Right-hand wall of a truck's equipment rack, 120 a year. It carries the hydraulic power pack (6.7 kg), the power gear and half of an 18.5 kg battery in its tray. Datum: steering axis (minus is ahead), deck top, inner face; battery tray inside.

- Deck screws M6, from below: -130, -70 and 118, 24 outboard.
- Top frame rests at 291; M4 screws at -125 and 105, 18 outboard. Its front skirt, at -147, hangs down to 237.
- Tray, M6: -113 and 95, 83 high. Strap, M4: -11, 250 high.
- Outside, M4: steering drive, 56 wide, -150, at 26 and 114; contactors -81 and -31 and fuse 11, at 34 and 106; branch fuses 37 and 109, 108 high.
- Pack, M8: 10, at 152 and 212.

Power leads must pass through. All devices but the pack must come off from outside. Dry, shaken by 5 mm sills.

Everything bolts to one upright face, so this is a bent sheet with a foot and a head flange. Mild steel, laser cut and zinc plated, needs no tooling at this number.

The sheet is 4 mm because the ten device screws thread straight into it, and 4 mm gives an M4 more than five turns. No nuts are then needed behind, where the battery sits. Tray, strap and pack get clearance holes of 6.6, 4.5 and 9.

Both flanges turn outward, which leaves the inner face flat for the tray. The foot has three 8.7 holes for clinch nuts, as its screws come from below. The head has two M4 threads for the top frame.

The face runs forward to -180, so the steering drive is backed over its whole width. Above 233 its front corner is cut back to -143, clear of the top frame's skirt. A 64 x 50 window with round corners, low at the rear, passes the power leads and takes an edge grommet. Its lower edge is 14 above the foot's upper face, 2.5 thicknesses and the bend's radius of 4; at only 8, bending would pull it out of shape. The window so stands from 18 to 68 above the deck, which still clears the tray's screws. The wiring's designer is asked to run the leads through it 6 higher: the battery's, 7 thick with its middle 19 above the deck, would otherwise lie 4 too low for the grommet.

The part in CadQuery (millimetres):

```python
"""Power panel, in the truck's coordinates: the steering axis is at x = -255, the inner face at y = 146 and the deck top at z = 282."""

import cadquery as cq

SIDES = (-1, 1)
CLEAR = {3: 3.4, 4: 4.5, 5: 5.5, 6: 6.6, 8: 9, 10: 11}

DECK_TOP = 282
COVER_T = 2
RACK_T, PANEL_Y, PANEL_FRONT, PANEL_REAR = 4, 150, -435, -128
FRAME_TOP = 575
FRAME_LOW = 519
FRAME_FRONT = -402
PANEL_FEET, FRAME_SCREWS = [(-385, 170), (-325, 170), (-137, 170)], [(-380, 164), (-150, 164)]
CLINCH_D = 8.7
TRAY_SCREWS = [(-368, 365), (-160, 365)]
BATTERY_X = -266
STRAP_SCREW_Z = 532
DRIVE_EARS = 88
POWER_Z, STEER_DRIVE_X, CONTACTOR_X, FUSE_X, POWER_EARS = 352, -405, (-336, -286), -244, 72
BRANCH_X = -182
BRANCH_Z = 390
PACK_X = -245
PACK_Z = 464
PACK_HOLES = [(0, -30), (0, 30)]
WINDOW_X, WINDOW_Z, WINDOW_L, WINDOW_H, WINDOW_R = -182, 325, 64, 50, 10  # 14 above the foot, so that bending leaves its edge straight
FOOT_REACH, HEAD_REACH = 184, 175

PANEL_TOP = FRAME_TOP - COVER_T
POWER_HOLES = [(x, POWER_Z + side * POWER_EARS / 2) for x in (*CONTACTOR_X, FUSE_X) for side in SIDES]
POWER_HOLES += [(BRANCH_X + side * POWER_EARS / 2, BRANCH_Z) for side in SIDES]
STEER_DRIVE_HOLES = [(STEER_DRIVE_X, POWER_Z + side * DRIVE_EARS / 2) for side in SIDES]

y = PANEL_Y - RACK_T
step = FRAME_FRONT + 4
bend = 2 * RACK_T  # outer bend radius; the inner one is the sheet's thickness

# The bent sheet: foot, face and head
panel = (
    cq.Workplane("YZ", origin=(PANEL_FRONT, 0, 0))
    .moveTo(FOOT_REACH, DECK_TOP)
    .lineTo(y + bend, DECK_TOP)
    .tangentArcPoint((y, DECK_TOP + bend), relative=False)
    .lineTo(y, PANEL_TOP - bend)
    .tangentArcPoint((y + bend, PANEL_TOP), relative=False)
    .lineTo(HEAD_REACH, PANEL_TOP)
    .lineTo(HEAD_REACH, PANEL_TOP - RACK_T)
    .lineTo(y + bend, PANEL_TOP - RACK_T)
    .tangentArcPoint((PANEL_Y, PANEL_TOP - bend), relative=False)
    .lineTo(PANEL_Y, DECK_TOP + bend)
    .tangentArcPoint((y + bend, DECK_TOP + RACK_T), relative=False)
    .lineTo(FOOT_REACH, DECK_TOP + RACK_T)
    .close()
    .extrude(PANEL_REAR - PANEL_FRONT)
)

# The step at the upper front corner
notch = cq.Workplane("XY").box(100, 100, 100, centered=(False, True, False)).translate((step - 100, PANEL_Y, FRAME_LOW - 4))
panel = panel.cut(notch)

# The cable window
window = (
    cq.Workplane("XZ", origin=(WINDOW_X, PANEL_Y, WINDOW_Z))
    .rect(WINDOW_L, WINDOW_H)
    .extrude(2 * RACK_T, both=True)
    .edges("|Y")
    .fillet(WINDOW_R)
)
panel = panel.cut(window)

# Holes in the foot and the head
foot = cq.Workplane("XY", origin=(0, 0, DECK_TOP + RACK_T))
head = cq.Workplane("XY", origin=(0, 0, PANEL_TOP))
panel = panel.copyWorkplane(foot).pushPoints(PANEL_FEET).hole(CLINCH_D, 2 * RACK_T)
panel = panel.copyWorkplane(head).pushPoints(FRAME_SCREWS).hole(4, 2 * RACK_T)

# Holes in the face
face = cq.Workplane("XZ", origin=(0, y, 0))
for d, points in (
    (CLEAR[6], TRAY_SCREWS),
    (CLEAR[4], [(BATTERY_X, STRAP_SCREW_Z)]),
    (4, POWER_HOLES + STEER_DRIVE_HOLES),
    (CLEAR[8], [(PACK_X + x, PACK_Z + z) for x, z in PACK_HOLES]),
):
    panel = panel.copyWorkplane(face).pushPoints(points).hole(d, 2 * RACK_T)

result = panel
```
